A toy-sized tracked robot needs 40,000 front wheels a year, which turn freely inside the track. Measure along the axle from the track's middle plane, outward positive.

The wheel runs on a fixed sleeve of nickel-plated brass, 4 mm in diameter. An 8 mm flange stops it at -11.1 mm, and a screw head of 6.3 mm diameter at +0.9 mm. The track's links seat at a radius of 28.65 mm. Their ribs stand 1 mm inward at a pitch of 1/88 turn and are 0.6 mm wide at the tip, with flanks at 19°. Guide horns pass both sides of the wheel at ±4.4 mm and reach about 8 mm inside its rim.

The load is up to 27 N, square to the axle in the track's middle plane, at about 110 rpm, dry and without lubrication.

Acetal runs dry on nickel plate and moulds fine teeth well, so the wheel is one moulding with no bearing of its own. It is 57.2 mm across and 8 mm wide, which leaves 0.4 mm to the horns on each side. The 88 teeth are 1.1 mm deep, so the ribs do not bottom.

A solid disc 8 mm thick would sink and cool slowly. Pockets 3 mm deep from both faces leave a 2 mm web and walls from 0.8 mm. Those nearest the rim are smaller, to keep material under the teeth.

The load lies near the outer end of the bore, so a hub carries the bore inward to -10.8 mm and steadies the wheel. The bore widens both ways from its middle, so the wheel leans onto the outer half alone: averaged over that, 27 / (4 × 5.5) is 1.2 MPa. The outer end sees more: the load lies 0.4 mm inside the end of the bearing surface, so the pressure spreads over about 3 × 0.4 = 1.2 mm and peaks near 2 × 27 / (4 × 1.2) = 11 MPa. Acetal yields near 65 MPa and bears that, but this edge will wear first. The bore is 4.2 mm at its waist and opens 0.6° both ways for the core pins. A recess takes the screw head, and 0.5 mm of end play remains.

The part in build123d (millimetres):

```python
"""Idler wheel."""

import functools
import math
from build123d import *

GRID = 8
WHEEL_R, WHEEL_W, WHEEL_TEETH, TOOTH_DEPTH, TOOTH_GAP = 28.6, 8, 88, 1.1, (1.5, 0.7)
POCKET_D, OUTER_POCKET_D, RIM_POCKET_D, RIM_POCKET_AT, WHEEL_WEB = 6.8, 5.4, 4.2, (22.4, 8.8), 2
HUB_D, HUB_TIP_D, HUB_END, RECESS_D = 8.4, 8, -10.8, 7.2
IDLER_SEAT = 0.7
BUSH_D = 4
IDLER_BORE = BUSH_D + 0.2
IDLER_WAIST = (HUB_END + IDLER_SEAT) / 2
DRAFT, BORE_DRAFT, LEAD_IN = 1, 0.6, 0.3
SIDES = (1, -1)
LOW = (Align.CENTER, Align.CENTER, Align.MIN)
HIGH = (Align.CENTER, Align.CENTER, Align.MAX)


def outline(points, radii=None):
    """A polygon that faces +z, with a radius at the corners that radii names by their place."""
    area = sum(a[0] * b[1] - b[0] * a[1] for a, b in zip(points, [*points[1:], points[0]]))
    with BuildSketch() as shape:
        Polygon(*(points if area > 0 else points[::-1]), align=None)
        for corner, radius in (radii or {}).items():
            fillet(shape.vertices().sort_by_distance((*corner, 0))[0], radius)
    return shape.sketch


def wheel_pockets():
    """Places and diameters of the cored pockets."""
    grid = [(i * GRID, j * GRID) for i in range(-3, 4) for j in range(-3, 4) if 0 < i * i + j * j < 9]
    outer = [p for s in SIDES for p in ((s * 3 * GRID, 0), (0, s * 3 * GRID))]  # smaller, to leave a wall under the teeth
    a, b = RIM_POCKET_AT
    rim = [p for i in SIDES for j in SIDES for p in ((i * a, j * b), (i * b, j * a))]  # these keep the rim's wall even
    return [(grid, POCKET_D), (outer, OUTER_POCKET_D), (rim, RIM_POCKET_D)]


@functools.cache
def wheel_blank(seat):
    """The wheel about z, its outer face up, without its bore."""
    mouth, floor = TOOTH_GAP
    teeth = [Vector(r, w / 2).rotate(Axis.Z, k * 360 / WHEEL_TEETH) for k in range(WHEEL_TEETH)
             for r, w in ((WHEEL_R, -mouth), (WHEEL_R - TOOTH_DEPTH, -floor), (WHEEL_R - TOOTH_DEPTH, floor), (WHEEL_R, mouth))]
    depth, lean = (WHEEL_W - WHEEL_WEB) / 2, math.tan(math.radians(DRAFT))
    hub = -HUB_END - WHEEL_W / 2
    with BuildPart() as wheel:
        with BuildSketch():
            Polygon(*teeth, align=None)
        extrude(amount=WHEEL_W / 2, both=True)
        with Locations((0, 0, -WHEEL_W / 2)):
            Cone(HUB_TIP_D / 2, HUB_D / 2, hub, align=HIGH)
        for places, d in wheel_pockets():
            with Locations(Plane.XY.offset(WHEEL_WEB / 2), Plane.YX.offset(WHEEL_WEB / 2)), Locations(*places):
                Cone(d / 2 - depth * lean, d / 2, depth, align=LOW, mode=Mode.SUBTRACT)
        with Locations((0, 0, seat)):
            Cone(RECESS_D / 2 - depth * lean, RECESS_D / 2, WHEEL_W / 2 - seat, align=LOW, mode=Mode.SUBTRACT)
    return wheel.part


with BuildPart() as wheel:
    add(wheel_blank(IDLER_SEAT))
    with BuildSketch(Plane((0, 0, IDLER_WAIST), (1, 0, 0), (0, -1, 0))):
        half = IDLER_SEAT - IDLER_WAIST
        mouth = IDLER_BORE / 2 + half * math.tan(math.radians(BORE_DRAFT))
        upper = [(mouth, half - LEAD_IN), (mouth + LEAD_IN, half), (0, half)]
        add(outline([(IDLER_BORE / 2, 0), *upper, *((r, -z) for r, z in reversed(upper))]))
    revolve(axis=Axis.Z, mode=Mode.SUBTRACT)

result = wheel.part
```
